- A fixed post that carries a motor's turning rotor on two bearings. Cables pass through it and need a 25 mm bore.
- Load: 1,500 N downwards with 55 N m of tilting moment. Clamping the bearings adds 11 kN of pull.
- Heights from the motor's mounting face:
  - Base: a bore of 42 mm from 14.5 to 25.5 mm, with a flat floor. Eight M3 screws on a 33.5 mm circle rise to 19 mm.
  - Encoder board: a hole of 42.2 mm at 25.5 to 27.1 mm, centred by this part.
  - Turning parts with a 44 mm hole, from 31.8 to 39 mm.
  - Bearings: 35 mm bore, inner rings from 40 to 68 mm. They must slide on by hand and run true.
  - Clamp ring: a skirt with a 35.03 mm bore from 68 mm up, and an underside at 78.7 mm, which must not touch. Ten M2.5 screws on a 30 mm circle reach down to 73.4 mm.
- Needed: 1,500 a year.

C45, turned from hollow bar, tapped at both ends and blackened. The bearing seat is ground to 35 g5, which is 34.980 to 34.991 mm, and is drawn at 34.985 mm. The bearings are of class P5, with bores of 34.992 to 35.000 mm, so on a seat of 35 h5, 34.989 to 35.000 mm, a ring could be up to 0.008 mm too tight to slide on by hand. The g5 seat leaves 0.001 to 0.020 mm of play, and as the clamped inner rings don't turn, it adds no runout.

The foot is 41.97 mm across. It fits the base's bore, centres the board, and forms the shoulder for the lower bearing at 40 mm. An undercut 1.1 mm high and 0.3 mm deep lets the grinding wheel run out there. This is the most heavily loaded section, 34.4 mm outside and 25 mm inside. Clamping gives 11,000 / 438 = 25 MPa and the tilting moment 55,000 / 2,880 = 19 MPa, both low for this steel.

The top ends at 78 mm, 0.7 mm under the clamp ring, so the ring's force goes into the bearings alone. Threads are 6 mm deep at both ends. The screws use 4.5 mm of them at the foot and 4.6 mm at the top.

The part in build123d (millimetres):

```python
"""Centre tube."""

from math import cos, radians, sin
from build123d import *

BORE_D = 25
EDGE = 0.5
FIT = 0.03
PITCH = {2.5: 0.45, 3: 0.5, 4: 0.7}
SHORT_THREAD = 6
RELIEF_W, RELIEF_DEEP = 1.1, 0.3  # undercut at the lower bearing's shoulder
TUBE_D, TUBE_Z, TUBE_TOP_Z = 42, 14.5, 78
FOOT_PCD = 33.5
FOOT_SCREWS = 8
BEARING_D = 35
SEAT_D = BEARING_D - 0.015  # ground to 35 g5, 34.980 to 34.991, so that the bearings slide on by hand
BEARING_Z = 40
CLAMP_PCD, CLAMP_SCREWS = 30, 10  # M2.5
DOWN = (Align.CENTER, Align.CENTER, Align.MAX)


def polar(r, angle):
    return r * cos(radians(angle)), r * sin(radians(angle))


def circle_of(pcd, count, start=0):
    return [polar(pcd / 2, start + 360 * k / count) for k in range(count)]


FOOT_AT = circle_of(FOOT_PCD, FOOT_SCREWS)
CLAMP_AT = circle_of(CLAMP_PCD, CLAMP_SCREWS)


def half_section(foot_z, *corners):
    """Half the section of a round piece, from (diameter, height) corners; the piece's origin lies at foot_z."""
    with BuildSketch(Plane.XZ) as section:
        Polygon(*[(d / 2, z - foot_z) for d, z in corners], align=None)
    return section.sketch


def rims(piece, foot_z, *corners):
    """The circular edges at these (diameter, height) corners."""
    return [e for e in piece.edges().filter_by(GeomType.CIRCLE) for d, z in corners
            if abs(2 * e.radius - d) < 1e-3 and abs(e.arc_center.Z + foot_z - z) < 1e-3]


def from_above(points, z):
    return Locations(*[(x, y, z) for x, y in points])


def from_below(points, z):
    return Locations(*[Location((x, y, z), (180, 0, 0)) for x, y in points])


def drilled_depth(m, thread):
    return thread + 3 * PITCH[m]


def tapped_blind(m, thread):
    """A blind thread at its major diameter, with the tap drill running on below it."""
    Cylinder(m / 2, thread, align=DOWN, mode=Mode.SUBTRACT)
    Cylinder((m - PITCH[m]) / 2, drilled_depth(m, thread), align=DOWN, mode=Mode.SUBTRACT)


neck_d = BEARING_D - 2 * RELIEF_DEEP
with BuildPart() as tube:
    revolve(half_section(
        TUBE_Z, (BORE_D, TUBE_Z), (TUBE_D - FIT, TUBE_Z), (TUBE_D - FIT, BEARING_Z), (neck_d, BEARING_Z),
        (neck_d, BEARING_Z + RELIEF_W), (SEAT_D, BEARING_Z + RELIEF_W), (SEAT_D, TUBE_TOP_Z), (BORE_D, TUBE_TOP_Z)), Axis.Z)
    chamfer(rims(tube, TUBE_Z, (TUBE_D - FIT, TUBE_Z), (TUBE_D - FIT, BEARING_Z), (SEAT_D, TUBE_TOP_Z)), EDGE)
    with from_above(CLAMP_AT, TUBE_TOP_Z - TUBE_Z):
        tapped_blind(2.5, SHORT_THREAD)
    with from_below(FOOT_AT, 0):
        tapped_blind(3, SHORT_THREAD)

result = tube.part
```
